A connector's cable clamp takes many cord sizes by nesting soft sleeves; the fitter leaves out those that the cord does not pass. This one serves cords of 11.5 to 14.5 mm.
- Datum: the front end of the nest, against a wall with a 19.5 mm hole; z rearward.
- Outer sleeve: bore 18.5 mm, ending at z 24, with a front recess 22.5 mm in diameter and 3 deep.
- Two smaller sleeves may sit inside: the next is 14.5 mm outside, and each has a 22 mm flange, 1 thick, in the same recess ahead of this one.
- Clamp: fingers close on the outer sleeve by up to 2.9 mm a side.
- Must seal against water and help hold the cord against 100 N, without being drawn out.
- Oil, mud and frost; 50,000 a year.

The sleeve has to shrink by 1.5 mm a side onto the thinnest cord, seal on it and grip it. Chloroprene at 45 Shore A is soft enough for that and stands oil and weather. It is compression moulded, with the flash on the end faces, where nothing seals.

The bore is 14.5 mm, to pass the thickest cord, and the outside is 18.5 mm, to fill the outer sleeve. That leaves a 2 mm wall. Both are plain cylinders, so pressure from the fingers passes evenly through the nest.

A flange 22 mm across and 1 thick sits at the bottom of the recess, from z 2 to z 3. It is wider than both the 18.5 mm bore behind and the 19.5 mm hole in front, so the sleeve cannot be pulled through either way. The body ends at z 24, level with the outer sleeve.

The part in OpenSCAD (millimetres):

```openscad
// Inner bushing. z = 0 is the front end of the nest, and rearward is -z, against the brief's count.

$fn = 96;

CABLE_BORES = [18.5, 14.5, 11.5, 9];  // each bushing closes to the next one's bore, the last to 7.5
BUSH_L = 24;
INNER_FLANGE_R = 11;
INNER_FLANGE = 1;
INNERS = len(CABLE_BORES) - 1;

n = 1;

r = CABLE_BORES[n - 1] / 2;
bore_r = CABLE_BORES[n] / 2;
top = (n - INNERS) * INNER_FLANGE;

// Revolves an outline of (radius, z) about z.
module turned(points) {
    rotate_extrude()
        polygon(points);
}

turned([
    [bore_r, top],
    [INNER_FLANGE_R, top],
    [INNER_FLANGE_R, top - INNER_FLANGE],
    [r, top - INNER_FLANGE],
    [r, -BUSH_L],
    [bore_r, -BUSH_L]
]);
```
